This part cushions the 8 mm steel striker rod at the end of its run into a tailgate latch and keeps the closed tailgate from rattling. It is held in a plastic block, 18 mm wide and 7.8 mm deep, in which a pocket can be shaped to suit. Measured from the end wall of the 15 mm wide channel in front of that block, the latched rod's near side stands 3.8 mm away, and a hard slam brings it to 1 mm before steel stops it. The claw sweeps past 9.7 mm above the pocket's floor, and its catch faces are greased. It must work from -40 to 80 C for 20,000 closings, in damp and dirt; the yearly number is 300,000.

EPDM stays elastic at -40 C and stands weather, and a plain prism with one parting suits compression moulding. But EPDM swells in mineral oil, and grease can drop on it from the claw, so the claw's grease must be one that EPDM stands, such as a polyglycol grease. Silicone grease would spare the EPDM too, but it lubricates poorly between steel faces under load, as the claw's catch faces are.

The nose stands 4.8 mm out of the channel's end wall, so the latched rod presses it in by 1 mm and takes up the rattle. In a hard slam the rod goes in 3.8 mm of the buffer's 11.1 mm length, about a third, before the steel stop takes over. The nose is 10.6 mm wide, which leaves 2.2 mm on each side in the channel for the rubber to bulge.

Towards the back the outline widens to about 13.4 mm. This dovetail keeps the buffer from being drawn out when the rod leaves, without glue or a fastener. The outline is 0.3 mm larger all round than the pocket meant for it, so it presses in tight. Its height of 8.5 mm stays 1.2 mm below the claw.

The model, in FreeCAD:

```python
"""Striker buffer. Pressed into a dovetail at the channel's end.

The channel's end wall is at y = -43.5, and the rod comes from -y; z = 0 is the pocket's floor."""

import FreeCAD as App
import Part
from FreeCAD import Vector

CHANNEL_END = -43.5
BUFFER, BUFFER_H = ((5, -48), (5, CHANNEL_END + 1), (6.8, CHANNEL_END + 6)), 8.5  # the latched striker presses it in by 1
CORNER_R = 1
GROWTH = 0.3


def mirrored(half):
    """The corners of a right half, then those of the left one."""
    return [*half, *((-x, y) for x, y in reversed(half))]


def upright_edges(shape):
    """The edges that run along z."""
    return [e for e in shape.Edges if e.BoundBox.ZLength > BUFFER_H / 2]


def at_waist(edge):
    """Whether an edge lies between the buffer's two ends."""
    return BUFFER[0][1] < edge.CenterOfMass.y < BUFFER[-1][1]


points = [Vector(x, y, 0) for x, y in mirrored(BUFFER)]
outline = Part.Face(Part.makePolygon(points + points[:1]))
buffer = outline.makeOffset2D(GROWTH, join=2).extrude(Vector(0, 0, BUFFER_H))
# the waist is concave, so growing the outline tightens its radius
buffer = buffer.makeFillet(CORNER_R - GROWTH, [e for e in upright_edges(buffer) if at_waist(e)])
buffer = buffer.makeFillet(CORNER_R + GROWTH, [e for e in upright_edges(buffer) if not at_waist(e)])

result = buffer
Part.show(result)
```
